Each wheel of our robot hides behind a smooth domed cover. The middle of this cover looks bare, and it has an open 20 mm hole. Please design a cap that closes the hole and reads as a bright metal hub from across a lobby.

The cover is 3 mm ABS, painted grey outside. Its outside is part of a ball of radius 353 mm, and the hole is on its centre. Behind it there is 30 mm of free space. In front, stay within 15 mm of the skin, because the robot's width counts in doorways. The cap will be wiped with household cleaner and brushed by door frames and trolleys, so nothing should catch on it or pull it off. It is never removed. We need 200 caps a year and cannot have a mould made.

With no mould and only 200 a year, the cap is printed in ABS, sanded smooth and then chrome plated. Unsanded, the steps of the print would show through the chrome. ABS takes plating well, and where the plating is masked off it glues to a cover of the same plastic. The cover's paint must be kept off there too, or the cap holds only as well as the paint does: a circle of 88 mm round the hole is masked before painting, and the cap hides it.

The cap is a low dome, 90 across, that rises 12 mm from the skin at its middle. Round the edge runs a 45 degree bevel, 4 mm wide, which ends 0.5 mm from the skin. A bevel of only 1 mm on an edge 3 mm proud would leave 2 mm upright, and a trolley's square corner can catch on them. The last 0.5 mm stays, because an edge that ran out to nothing would chip; it is rounded in sanding.

The underside follows the cover's ball, with 0.1 mm left for glue. A spigot of 19.5 mm drops into the 20 mm hole and centres the cap. It ends flush with the inside of the cover, and its tip is bevelled to find the hole.

The dome is hollow, with walls of about 4 mm, which saves printing time. That leaves two glue lands: a ring 8 mm wide at the rim, where a knock would start to peel it, and a narrow one round the spigot.

CAD program (build123d, mm):

```python
"""Hub cap. A low dome with a rim, hollow behind. It lies on the cover's skin, whose middle is z = 0."""

from math import sqrt
from build123d import *

WALL = 3
BOND = 0.1  # glue line
PAD = 4  # the cap's wall, and the width of the glue land round the spigot
COVER_RIM = 240
COVER_RISE = 94
COVER_R = (COVER_RIM**2 + COVER_RISE**2) / (2 * COVER_RISE)
CAP_D, CAP_RISE, CAP_RIM, CAP_SPIGOT = 90, 12, 0.5, 20  # the hub cap in the middle of each cover
CAP_BEVEL = 4  # at 45 degrees, from the dome down to the low upright rim
DOWN = (Align.CENTER, Align.CENTER, Align.MAX)


def holes(places, d, depth=None):
    """In a part: holes down each place's -z, to the depth given. In a sketch, without a depth: round cut-outs."""
    with Locations(*places):
        if depth:
            Cylinder(d / 2, depth, rotation=(0, 0, 37), align=DOWN, mode=Mode.SUBTRACT)
        else:
            Circle(d / 2, mode=Mode.SUBTRACT)


rim, spigot = CAP_D / 2, CAP_SPIGOT / 2 - 0.25
edge, glued = sqrt(COVER_R**2 - rim**2) - COVER_R + CAP_RIM + CAP_BEVEL, COVER_R + BOND
dome = ((rim - CAP_BEVEL) ** 2 + (CAP_RISE - edge) ** 2) / (2 * (CAP_RISE - edge))
with BuildPart() as cap:
    with BuildSketch(Plane.XZ):
        with BuildLine():
            RadiusArc((0, CAP_RISE), (rim - CAP_BEVEL, edge), dome)
            Polyline((rim - CAP_BEVEL, edge), (rim, edge - CAP_BEVEL), (rim, -CAP_RISE), (0, -CAP_RISE), (0, CAP_RISE))
        make_face()
        with Locations((0, -COVER_R)):
            Circle(glued, mode=Mode.SUBTRACT)
        Polygon((spigot + PAD, -PAD), (rim - 2 * PAD, -PAD), (rim - 2 * PAD, edge - PAD / 2), (spigot + PAD, CAP_RISE - PAD - 1), align=None, mode=Mode.SUBTRACT)
        Polygon((0, -WALL), (spigot - 0.5, -WALL), (spigot, 0.5 - WALL), (spigot, 1), (0, 1), align=None)
    revolve(axis=Axis.Z)
    holes([(0, 0, CAP_RISE - PAD)], CAP_SPIGOT - 2 * PAD, CAP_RISE)

result = cap.part
```
